This is the low longitudinal member of one side frame of a row-straddling sprayer; 20 are needed a year. Measure x rearward from the drive axle. A 170 mm wide motor plate hangs from it at x = 0, with its head 690 mm above ground. An 80 × 60 mm front post stands on it at x = 0 to 80, at 810 mm, and a rear post's front face meets its end at x = 1,600. Tank bearers at x = 190 and 570 bring 1.8 kN together. The outer face takes M8 screws for a 20 kg battery tray at x = 475, 675 and 875, and M5 pairs for an isolator (1,020, pitch 84) and a charge socket (1,180, pitch 56). Further M5 pairs hold a junction box inside (240, pitch 40, 43 mm above mid-height) and a radar beneath (1,550, pitch 60, turned 45°). Hose clips sit on top at 1,000 and 1,380, 8 mm toward the row. The wheel, of 370 mm radius, drives with up to 504 N m; its push at the ground brings the beam up to 1,020 N m. It works outdoors in spray.

The post foot and the plate head fix a depth of 120 mm, and the posts a width of 60 mm. That is a stock rectangular tube in S355, sawn square at both ends, drilled, and painted with its weldment.

The length is 1,690 mm: from x = −90, which covers the motor plate with 5 mm to spare, to the rear post at 1,600.

Held up at the wheel and at the rear post, the beam sees about 500 N m from tank and tray. At full torque the wheel pushes with 504 / 0.37 = 1,360 N at the ground, 750 mm below the beam's middle, which adds 1,020 N m. Together that is at most 1,520 N m. A 2 mm wall gives a section modulus of about 22,000 mm³, so the stress is at most 69 MPa, a fifth of the steel's yield strength of 355 MPa.

The inside of a long tube cannot be reached with a nut. Each fixing is therefore a hole through one wall for a rivet nut: three of 11 mm for M8 and ten of 7 mm for M5. The tray's holes lie at mid-height, where vertical bending stresses the wall least.

The part in build123d (millimetres):

```python
"""Right beam. Its z runs rearward from its front end, which lies 90 mm ahead of the drive axle; its x runs up and its y toward the row."""

import math
from build123d import *

def sin(a): return math.sin(math.radians(a))


def cos(a): return math.cos(math.radians(a))


def tan(a): return math.tan(math.radians(a))


SIDES = (-1, 1)  # left, right
X, Y, Z = Vector(1, 0, 0), Vector(0, 1, 0), Vector(0, 0, 1)
POST_TUBE = (80, 60, 2)
FRONT_TUBE = (80, 60, 1.5)  # front posts and front member
BEAM_TUBE = (120, 60, 2)
MEMBER_TUBE = POST_TUBE
RAIL_TUBE = (80, 40, 1.5)
LIGHT_TUBE = (60, 60, 2)
LEG_TUBE = LIGHT_TUBE
NOSE_TUBE = (60, 60, 2.5)
MEDIUM_TUBE = (60, 60, 3)
HEAVY_TUBE = (60, 60, 4)
SPINE_TUBE = (60, 100, 6)  # lies flat
ARM_TUBE = (50, 50, 3)
SMALL_TUBE = (40, 40, 1.5)
SLIM_TUBE = (25, 25, 1.5)
BRACE_TUBE = (50, 40, 1.5)
STRUT_TUBE = (50, 50, 2)
STOP_TUBE = (50, 50, 2.5)
VENT_D, DRAIN_INSET = 5, 20  # lets the gas out of a tube that is welded shut; at the tip of a brace or strut it drains it too
RIVET_NUT = {5: (7, 12), 8: (11, 16)}  # thread: hole, length; drawn without the bulge that setting raises
CLEAR_HEIGHT = 2200
SIDE_OUT = 1000  # outer faces of posts and lower beams
SIDE_IN = SIDE_OUT - POST_TUBE[1]
TOP = CLEAR_HEIGHT + POST_TUBE[1]
FRONT_X, MIDDLE_X, REAR_X = 40, 1110, 1640  # the three cross members
FRAME_END = REAR_X + POST_TUBE[0] / 2
BEAM_LOW = 690
BEAM_TOP = BEAM_LOW + BEAM_TUBE[0]
BEAM_Z = (BEAM_LOW + BEAM_TOP) / 2
BEAM_START, RAIL_START = -90, -60
SPINE_HALF, NOSE_HALF, MIDDLE_HALF = SPINE_TUBE[1] / 2, NOSE_TUBE[1] / 2, LIGHT_TUBE[0] / 2
NOSE_START, SPINE_START, SPINE_END = FRONT_X + POST_TUBE[0] / 2, MIDDLE_X + MIDDLE_HALF, 2190  # the nose runs through to the spine; a middle member butts on each side of it, and the three close the spine's end
COPE = 5  # a rear member's top and bottom walls reach this far over the spine's corners
SEAT = (54, 196, 12)
BLOCK_RISE = 54
PIVOT_Z = TOP + SEAT[2] + BLOCK_RISE
PORTAL_TUBE = MEDIUM_TUBE[0]
PORTAL_LOW = PIVOT_Z - PORTAL_TUBE / 2
AXLE_X, FORE_X = 2100, 1750  # the rear and the forward beam
AXLE_HALF, LEG_Y = 1260, 1200
TIE_ANGLE = 45
PIN_ROOT_D = 40
WELD_PLAY = 0.25
STOP_LENGTH = 185
LEG_FOOT = 660
FOOT_LENGTH = 110
BRACE_ANGLE = 12
BRACE_SPREAD = 330
STRUT_ANGLE, STRUT_SPREAD, STRUT_SHIFT = 16, 450, 14.5  # under the diagonal tie: set outward, so that its foot passes the brace's
FORE_HALF = LEG_Y - (AXLE_X - FORE_X) + STRUT_SHIFT / cos(TIE_ANGLE)  # each tie lies centred on its strut's head, and covers all of it
MITRE_PLATE = (PORTAL_TUBE, 65, 3)  # welded in between the forward beam and each tie, it keeps both square; the seam is ground flush under the strut
MITRE_BACK = MITRE_PLATE[2] / 2 / cos(TIE_ANGLE / 2)  # what it takes off each tube
FORE_END = FORE_HALF - MITRE_BACK
CASTER_R = 280
YOKE_Z, YOKE_OUT, YOKE_IN = 595, 40, 225
YOKE_LOW = YOKE_Z - MEDIUM_TUBE[0] / 2
ARM_ANGLE = 32
ARM_TAIL = 45
ARM_LENGTH = (YOKE_LOW - CASTER_R) / cos(ARM_ANGLE)
KINGPIN_ROOT_D = 38
SLEEVE_HEAD = (68, 30)
SLEEVE_Z = LEG_FOOT - SLEEVE_HEAD[1]
SLEEVE_SCREW_Z = 70
NIPPLE_Z = 85
STUB_ROOT_D = 32
TRAY_X = 675
TRAY_BOLTS = (-200, 0, 200)  # the outer ones stand beside the cheeks, which carry the floor
ISOLATOR_X, CHARGE_X = 1020, 1180  # on the right beam's outer face, reached from the alley
ISOLATOR_SCREWS, CHARGE_SCREWS = 84, 56
PUMP_X, PUMP_SCREWS = 1020, (90, 92)
SELECTOR_X, SELECTOR_SCREWS, SELECTOR_FOOT = 1265, 60, 30  # it joins the pump to one tank or the other; its screws lie this far under its ports
LINE_Z, REGULATOR_SCREWS = 770, 76  # the pressure lines; their regulator is on the left middle post's inner face
CLIP_T, CLIP_TAB, CLIP_Y = 1.5, 10, (200, 750)  # a clip's band, from its screw to its hose, and the clips on the rear members
CLIP_Z, BEAM_CLIP_X, CLIP_INSET = (1000, 1600, 2100), (1000, 1380), 8  # on the middle posts and the right beam, set toward the row
SPRAY_X = 1628
SPRAY_LENGTH = 370
SPRAY_INSET = 30
BOOM_POST = 410
BOOM_TUBE = (20, 1.5)
STATION_X = 20
STATION_Z = 1660
STATION_SCREWS = 110
CAMERA_Z = 2115
CAMERA_SCREWS = 76
RADAR_Z = 1000
REAR_RADAR_X = 1550
REAR_RADAR_SCREWS = 60
REAR_YAW = 45
LASER_X = 170
LASER_SCREWS = 104
TRUNKING_X = 36
TRUNKING_LOW = 1070
TRUNKING_SCREWS = (50, 500, 950)
JUNCTION_SCREWS = 40
JUNCTION_X = {-1: 700, 1: 240}
JUNCTION_Z = 793


def at(origin, z=Z, x=None):
    """A place: where a piece's origin, its z axis and its x axis lie."""
    return Plane(origin=origin, z_dir=z, x_dir=x).location


def corners_of(a, b):
    return [(i * a / 2, j * b / 2) for i in SIDES for j in SIDES]


def spout(d, start, way, length, mode=Mode.ADD):
    with Locations(at(Vector(start) + Vector(way) * length / 2, way)):
        Cylinder(d / 2, length, mode=mode)


def wall_hole(tube, face, z, d, across=0):
    """A hole through one wall of a tube: its mouth, its way in, its diameter and depth."""
    out = {"+X": X, "-X": -X, "+Y": Y, "-Y": -Y}[face]
    mouth = Vector(out.X * tube[0] / 2 + abs(out.Y) * across, out.Y * tube[1] / 2 + abs(out.X) * across, z)
    return mouth, -out, d, tube[2] + 1


def corner_radius(wall):
    return (2 if wall <= 6 else 1.5) * wall


def clip_loop(d):
    """The middle of a clip's loop for this diameter: how far from its screw, and off the tube."""
    return d / 2 + CLIP_TAB, d / 2 + CLIP_T + 0.5


def sawn_tube(tube, length, start=0, end=0, holes=()):
    """A tube along z from 0, its ends mitred about y."""
    width, depth, wall = tube
    with BuildPart() as piece:
        with BuildSketch(Plane.XY.offset(-width)):
            RectangleRounded(width, depth, corner_radius(wall))
            RectangleRounded(width - 2 * wall, depth - 2 * wall, corner_radius(wall) - wall, mode=Mode.SUBTRACT)
        extrude(amount=length + 2 * width)
        split(bisect_by=Plane((0, 0, 0), z_dir=(-sin(start), 0, cos(start))), keep=Keep.TOP)
        split(bisect_by=Plane((0, 0, length), z_dir=(-sin(end), 0, cos(end))), keep=Keep.BOTTOM)
        for mouth, way, d, deep in holes:
            spout(d, mouth, way, deep, Mode.SUBTRACT)
    return piece.part


NUT5, NUT8 = RIVET_NUT[5][0], RIVET_NUT[8][0]
ROOT_HOLE, MEMBER_START = PIN_ROOT_D + WELD_PLAY, SPINE_HALF - COPE
POST_LENGTH = TOP - BEAM_TOP
BEAM_LENGTH = REAR_X - POST_TUBE[0] / 2 - BEAM_START
BOOM_X = SPRAY_X + SMALL_TUBE[0] / 2 + clip_loop(BOOM_TUBE[0])[1]
REAR_RADAR_EARS = [(i * REAR_RADAR_SCREWS / 2 * cos(REAR_YAW), i * REAR_RADAR_SCREWS / 2 * sin(REAR_YAW)) for i in SIDES]  # rearward, outward


def unit_holes(tube, face, z, pitch, across=0):
    """Two rivet nuts for a unit."""
    return [wall_hole(tube, face, z + s * pitch / 2, NUT5, across) for s in SIDES]


def beam_holes(s):
    """For a lower beam's tray, junction box and rear radar; its +y face is toward the row."""
    return ([wall_hole(BEAM_TUBE, "-Y", TRAY_X + x - BEAM_START, NUT8) for x in TRAY_BOLTS]
            + unit_holes(BEAM_TUBE, "+Y", JUNCTION_X[s] - BEAM_START, JUNCTION_SCREWS, s * (JUNCTION_Z - BEAM_Z))
            + [wall_hole(BEAM_TUBE, "-X" if s > 0 else "+X", REAR_RADAR_X + x - BEAM_START, NUT5, -y) for x, y in REAR_RADAR_EARS])


def post_holes(s, *sensors):
    """For a front post's trunking and station, and for the sensors at these heights."""
    return ([wall_hole(FRONT_TUBE, "+Y", TRUNKING_LOW + z - BEAM_TOP, NUT5, s * (FRONT_X - TRUNKING_X)) for z in TRUNKING_SCREWS]
            + unit_holes(FRONT_TUBE, "-Y", STATION_Z - BEAM_TOP, STATION_SCREWS, s * (FRONT_X - STATION_X))
            + [hole for z in sensors for hole in unit_holes(FRONT_TUBE, "+X" if s > 0 else "-X", z - BEAM_TOP, CAMERA_SCREWS)])


def clip_holes(s):
    return [wall_hole(POST_TUBE, "-X", z - BEAM_LOW, NUT5, -s * CLIP_INSET) for z in CLIP_Z]


BRACE_LENGTH = (BRACE_SPREAD - LEG_TUBE[0] / 2) / sin(BRACE_ANGLE) + BRACE_TUBE[0] / 2 / tan(BRACE_ANGLE) - 20
STRUT_LENGTH = (STRUT_SPREAD - LEG_TUBE[0] / 2 / cos(45)) / sin(STRUT_ANGLE) + STRUT_TUBE[0] / 2 / tan(STRUT_ANGLE) - 10
TUBES = {
    "rail": (RAIL_TUBE, FRAME_END - RAIL_START, 0, 0, []),
    "lower_beam": (BEAM_TUBE, BEAM_LENGTH, 0, 0, beam_holes(-1) + [wall_hole(BEAM_TUBE, "+Y", PUMP_X + x - BEAM_START, NUT5, z) for x, z in corners_of(*PUMP_SCREWS)]
                   + unit_holes(BEAM_TUBE, "+Y", SELECTOR_X - BEAM_START, SELECTOR_SCREWS, SELECTOR_FOOT)),
    "right_beam": (BEAM_TUBE, BEAM_LENGTH, 0, 0, beam_holes(1) + [wall_hole(BEAM_TUBE, "+X", x - BEAM_START, NUT5, CLIP_INSET) for x in BEAM_CLIP_X]
                   + unit_holes(BEAM_TUBE, "-Y", ISOLATOR_X - BEAM_START, ISOLATOR_SCREWS) + unit_holes(BEAM_TUBE, "-Y", CHARGE_X - BEAM_START, CHARGE_SCREWS)),
    "left_post": (FRONT_TUBE, POST_LENGTH, 0, 0, post_holes(-1, RADAR_Z, CAMERA_Z)),
    "right_post": (FRONT_TUBE, POST_LENGTH, 0, 0, post_holes(1, RADAR_Z)),
    "middle_post": (POST_TUBE, TOP - BEAM_LOW, 0, 0, clip_holes(-1) + unit_holes(POST_TUBE, "+Y", LINE_Z - BEAM_LOW, REGULATOR_SCREWS, BOOM_X - REAR_X)),
    "right_middle_post": (POST_TUBE, TOP - BEAM_LOW, 0, 0, clip_holes(1)),
    "front_member": (FRONT_TUBE, 2 * SIDE_IN, 0, 0, [wall_hole(FRONT_TUBE, "+Y", SIDE_IN, VENT_D)]),
    "middle_member": (LIGHT_TUBE, SIDE_OUT - NOSE_HALF, 0, 0, [wall_hole(LIGHT_TUBE, "-X", 200, VENT_D)]),
    "rear_member": (MEMBER_TUBE, SIDE_IN - MEMBER_START, 0, 0, [wall_hole(MEMBER_TUBE, "-X", y - MEMBER_START, NUT5) for y in CLIP_Y]),
    "stop_lug": (STOP_TUBE, STOP_LENGTH, 0, 0, [wall_hole(STOP_TUBE, "+X", FORE_X - REAR_X + MEMBER_TUBE[0] / 2, NUT8)]),
    "nose": (NOSE_TUBE, SPINE_START - NOSE_START, 0, 0, unit_holes(NOSE_TUBE, "-X", LASER_X - NOSE_START, LASER_SCREWS)),
    "spine": (SPINE_TUBE, SPINE_END - SPINE_START, 0, 0, []),
    "spray_arm": (SMALL_TUBE, SPRAY_LENGTH, 0, 0, [wall_hole(SMALL_TUBE, "+X", SPRAY_LENGTH - SPRAY_INSET, NUT5)]),
    "boom_post": (SLIM_TUBE, BOOM_POST, 0, 0, [wall_hole(SLIM_TUBE, "+X", BOOM_POST - SPRAY_INSET, NUT5)]),
    "axle_beam": (MEDIUM_TUBE, 2 * AXLE_HALF, 0, 0, [wall_hole(MEDIUM_TUBE, f, AXLE_HALF, ROOT_HOLE) for f in ("+X", "-X")]),
    "fore_beam": (MEDIUM_TUBE, 2 * FORE_END, TIE_ANGLE / 2, -TIE_ANGLE / 2, [wall_hole(MEDIUM_TUBE, f, FORE_END, ROOT_HOLE) for f in ("+X", "-X")]
                  + [wall_hole(MEDIUM_TUBE, "+Y", 100, VENT_D)]),
    "tie": (MEDIUM_TUBE, (AXLE_X - PORTAL_TUBE / 2 - FORE_X) / sin(TIE_ANGLE) - MITRE_BACK, TIE_ANGLE / 2, -TIE_ANGLE, []),
    "leg": (LEG_TUBE, PORTAL_LOW - LEG_FOOT - FOOT_LENGTH, 0, 0, []),
    "leg_foot": (HEAVY_TUBE, FOOT_LENGTH, 0, 0, [wall_hole(HEAVY_TUBE, f, SLEEVE_Z + SLEEVE_SCREW_Z - LEG_FOOT, 8.5) for f in ("+Y", "-Y")]
                 + [wall_hole(HEAVY_TUBE, "+X", SLEEVE_Z + NIPPLE_Z - LEG_FOOT, 14)]),
    "brace": (BRACE_TUBE, BRACE_LENGTH, BRACE_ANGLE, 0, [wall_hole(BRACE_TUBE, "-X", BRACE_LENGTH - DRAIN_INSET, VENT_D)]),
    "strut": (STRUT_TUBE, STRUT_LENGTH, STRUT_ANGLE, 0, [wall_hole(STRUT_TUBE, "-X", STRUT_LENGTH - DRAIN_INSET, VENT_D)]),
    "yoke": (MEDIUM_TUBE, YOKE_OUT + YOKE_IN, 0, 0, [wall_hole(MEDIUM_TUBE, f, YOKE_OUT, KINGPIN_ROOT_D + WELD_PLAY) for f in ("+X", "-X")]),
    "caster_arm": (ARM_TUBE, ARM_LENGTH + ARM_TAIL, -ARM_ANGLE, 0, [wall_hole(ARM_TUBE, f, ARM_LENGTH, STUB_ROOT_D + WELD_PLAY) for f in ("+Y", "-Y")]),
}

result = sawn_tube(*TUBES['right_beam'])
```
